Housing of a panel-mounted quick-disconnect socket, 17.3 bar air or water, 30,000 a year. Distances run back from its front face.

- Panel: front face at 12.5 mm, hole 17.5 to 17.7 mm, up to 11 mm thick; nut thread 11/16-24 UNEF.
- Plug: nose 10.9 mm, seal 11.6 mm across.
- Latch plate: 1 × 14.4 mm, front at 1.45 mm, slides vertically, pulls forward with up to 400 N. Its pad, underside 11.9 mm above the axis, must stop after 2.4 mm. A spring 4.8 mm across and 5.7 mm long lifts it at 6.1 mm.
- Lock pin: 2.7 mm collar, 7.6 mm below the axis; its spring ends at 12.1 mm.
- Valve: 10.75 mm base stops at 15 mm; 8.9 mm spring ends at 20.4 mm; 6.8 mm stem; 3.63 × 2.62 mm ring closes at 22.7 mm.
- Tailpiece: M13 × 0.75 spigot, 5.4 mm long, with a 12 × 1 mm O-ring beside its collar, which seats at 30.2 mm.

Most features are round and on one axis, so the body is turned from C360 brass bar from both ends, then milled and nickel-chrome plated. The bores step down from each end to a 7 mm throat, with a 55° seat behind it for the valve ring.

The plate runs in a T-slot 1.2 mm wide and 14.6 mm across, cut right through so that the cutter can pass. Lips 1.4 mm thick take the pull. The flange is 19.05 mm across flats, and its top flat, 9.5 mm above the axis, stops the pad after 2.4 mm.

The spring's pocket and the pin's 2.8 mm hole each leave 0.7 mm of wall to the 11 mm socket. Even 17.3 bar over the whole 5 mm pocket would give only 0.75 × 1.73 × 2.5² / 0.7² = 17 MPa. A 13.6 mm counterbore squeezes the tail O-ring by a fifth, and a 14.1 mm mouth leads it in.

The model, in CadQuery:

```python
"""Body."""

from math import radians, tan
import cadquery as cq

HEAD_D, HEAD_CHAMFER = 18.8, 0.7
FLANGE_AF, FLANGE_D = 19.05, 21.7
FLANGE_X, PANEL_X = 9.3, 12.5
FLANGE_BEVEL = 0.5
THREAD_D = 17.46
THREAD_CHAMFER = 0.7
BODY_L, END_D = 30.2, 15.9
LIP_T, LIP_GAP = 1.4, 12.2
GROOVE_W, GROOVE_SPAN = 1.2, 14.6
FACE_X = LIP_T + GROOVE_W
SCOOP_D, SCOOP_X, SCOOP_Z = 10, 4.8, 8
POCKET_D, POCKET_X = 5, 6.1
POCKET_Z = 6.2
PIN_Z = -7.6
PIN_HOLE_D, PIN_HOLE_X = 2.8, 12.1
SOCKET_D = 11  # for a 1/4 inch flow size plug with an AS568-011 ring, 11.6 across
LEAD_D, LEAD_L = 11.8, 1
SOCKET_X = 15
STEP_D, STEP_X = 9.4, 20.4  # valve spring room
THROAT_D, THROAT_R = 7, 0.5
SEAT_X, SEAT_ANGLE = 21.7, 55  # steep, so that the ring does not wedge into the throat
CHAMBER_D, CHAMBER_X = 12.25, 23.1
SEAT_D = THROAT_D + 2 * (CHAMBER_X - SEAT_X) * tan(radians(SEAT_ANGLE))
TAIL_THREAD_D = 13
TAIL_THREAD_X = 24.3
TAIL_RING_ID, TAIL_CORD = 12, 1
GLAND_D, GLAND_L = TAIL_RING_ID + 2 * 0.8 * TAIL_CORD, 1.5  # squeezes the ring by a fifth
MOUTH_D, MOUTH_L = 14.1, 0.4  # lead-in for the ring


def half_section(*points):
    """Half of a turned section, from (x, diameter) points."""
    outline = [(x, d / 2) for x, d in points]
    return cq.Sketch().polygon(outline + outline[:1])


def corner(x, d):
    return cq.selectors.NearestToPointSelector((x, d / 2, 0))


section = (
    half_section(
        (0, LEAD_D), (0, HEAD_D - 2 * HEAD_CHAMFER), (HEAD_CHAMFER, HEAD_D), (FLANGE_X, HEAD_D),
        (FLANGE_X + FLANGE_BEVEL, FLANGE_D), (PANEL_X - FLANGE_BEVEL, FLANGE_D), (PANEL_X, HEAD_D),
        (PANEL_X, THREAD_D), (BODY_L - THREAD_CHAMFER, THREAD_D), (BODY_L, END_D),
        (BODY_L, MOUTH_D), (BODY_L - MOUTH_L, GLAND_D), (BODY_L - GLAND_L, GLAND_D),
        (BODY_L - GLAND_L - (GLAND_D - TAIL_THREAD_D) / 2, TAIL_THREAD_D),
        (TAIL_THREAD_X, TAIL_THREAD_D), (TAIL_THREAD_X, CHAMBER_D), (CHAMBER_X, CHAMBER_D),
        (CHAMBER_X, SEAT_D), (SEAT_X, THROAT_D), (STEP_X, THROAT_D), (STEP_X, STEP_D), (SOCKET_X, STEP_D),
        (SOCKET_X, SOCKET_D), (FACE_X + LEAD_L, SOCKET_D), (FACE_X, LEAD_D))
    .vertices(corner(SEAT_X, THROAT_D))
    .fillet(THROAT_R)
    .reset()
)
body = cq.Workplane("XY").placeSketch(section).revolve(360, (0, 0, 0), (1, 0, 0))
body = body.intersect(
    cq.Workplane("YZ")
    .polygon(6, FLANGE_AF, circumscribed=True)
    .extrude(BODY_L)
    .rotate((0, 0, 0), (1, 0, 0), 30)
)

# T-slot for the latch plate
slot = cq.Workplane("XY").box(FACE_X, LIP_GAP, 2 * HEAD_D, centered=(False, True, True))
groove = (
    cq.Workplane("XY", origin=(LIP_T, 0, 0))
    .box(GROOVE_W, GROOVE_SPAN, 2 * HEAD_D, centered=(False, True, True))
)
body = body.cut(slot.union(groove))

# flat under the thumb pad, and the latch spring's pocket
scoop = (
    cq.Workplane("XY", origin=(0, 0, SCOOP_Z))
    .slot2D(2 * SCOOP_X + SCOOP_D, SCOOP_D)
    .extrude(HEAD_D)
)
pocket = (
    cq.Workplane("XY", origin=(POCKET_X, 0, POCKET_Z))
    .circle(POCKET_D / 2)
    .extrude(HEAD_D)
)
body = body.cut(scoop).cut(pocket)

# lock pin's hole
pin_hole = (
    cq.Workplane("YZ", origin=(0, 0, PIN_Z))
    .circle(PIN_HOLE_D / 2)
    .extrude(PIN_HOLE_X)
)
body = body.cut(pin_hole)

result = body
```
